- Lets air into a reagent bottle as a hand dispenser draws liquid out, up to 10 ml a stroke. Users plug an air filter or drying tube into it, so it must offer a standard female Luer socket (ISO 80369-7).
- Distances are from the dispenser's vertical axis, along the level vent axis.
- Valve block, PTFE: a socket 5 mm across from 17 mm in to 12 mm, ending in a 2 mm air hole. A 3 mm wide keyway cuts through the socket's wall from 17 to 15.5 mm. The joint must be airtight.
- Housing: a round hole, 20.3 mm across, through a wall between 25.45 and 27.75 mm, curved about the dispenser's axis. At the top and bottom of the hole its inner face lies at 25.56 mm. The part closes this hole and must stay in when a filter is pulled off.
- We need 3,000 a year.
- Acid and ammonia vapour, wiping with ethanol, 15 to 40 °C.

Air has to pass from a Luer fitting to a socket buried in the block, with no leak between. One moulding does both: a 20 mm cap with a hollow stem through its middle. It meets vapour but no liquid, so I use polypropylene.

The stem is 5.1 mm across in the 5 mm socket. It tapers down to that size and runs straight only beyond the keyway, where the socket's wall is whole, and seals there over 2.7 mm. The Luer bore is 4.29 mm at the mouth and tapers 6% over 8 mm. From there it narrows to 2.4 mm at the tip, still wider than the block's 2 mm hole. As the bore only ever narrows inward, one pin forms it and draws out of the face.

Two barbs catch about 0.4 mm behind the housing's wall. They cover 40° each, above and below, so the 1.5 mm skirt can flatten as they pass. The mould parts at their square faces and needs no slide.

The barbs' faces stand at 25 mm when the stem's tip is on the socket's floor at 12 mm. At the barbs' ends the curved wall lies at 25.3 mm. Faces at that depth would leave no travel for tolerances, and the barbs might not catch, so I set them 0.3 mm further in. If a pull on the filter takes up that 0.3 mm, the stem still seals over 2.4 mm.

The part in build123d (millimetres):

```python
"""Vent cap. z = 0 is its outer face, 29.5 mm from the dispenser's axis; z runs in toward that axis, and x points up."""

from build123d import *

WALL = 2
TIGHT = 0.1
BARB = 0.4
BLOCK_D = 34
KEYWAY_DEPTH = 1.5
NIPPLE_D = 5
PLUG_IN = 5
LEAD_IN = 0.4
VENT_CAP_D, VENT_CAP_X, VENT_CATCH, VENT_SKIRT = 20, 29.5, 4.5, 7
LUER_D, LUER_L, LUER_TAPER = 4.29, 8, 0.06  # female Luer, ISO 80369-7


def turned(profile, mode=Mode.ADD, plane=Plane.XZ, arc=360):
    """Revolves (r, z) points about the plane's upright; (r, z, R) rounds a corner, (r, z, rm, zm) ends an arc."""
    with BuildSketch(plane) as section:
        with BuildLine():
            for a, b in zip(profile, [*profile[1:], profile[0]]):
                ThreePointArc(a[:2], b[2:], b[:2]) if len(b) == 4 else Line(a[:2], b[:2])
        make_face()
        for r, z, radius in (p for p in profile if len(p) == 3):
            fillet(section.vertices().sort_by_distance((r, z))[0], radius)
    return revolve(section.sketch, Axis(plane.origin, plane.y_dir), arc, mode=mode)


r, stem, hub, mouth = VENT_CAP_D / 2, (NIPPLE_D + TIGHT) / 2, LUER_D / 2 + 1.3, VENT_CAP_X - BLOCK_D / 2
end = mouth + PLUG_IN
with BuildPart() as piece:  # the stem seals in the block, and its Luer socket takes an air filter or drying tube
    turned([(LUER_D / 2, 0), (r - 0.05, 0, 0.8), (r, VENT_CATCH), (r - 0.1, VENT_SKIRT), (r - 1.5, VENT_SKIRT), (r - 1.6, WALL), (hub, WALL), (hub - 0.25, LUER_L),
            (stem, mouth + KEYWAY_DEPTH), (stem, end - 0.8), (stem - LEAD_IN, end), (1.2, end), ((LUER_D - LUER_TAPER * LUER_L) / 2, LUER_L)])
    for start in (-20, 160):  # barbs behind the housing's wall
        turned([(r - 0.5, VENT_CATCH), (r + 0.2 + BARB, VENT_CATCH), (r + 0.2 + BARB, VENT_CATCH + 0.5), (r - 0.5, VENT_SKIRT)], plane=Plane.XZ.rotated((0, 0, start)), arc=40)

result = piece.part
```
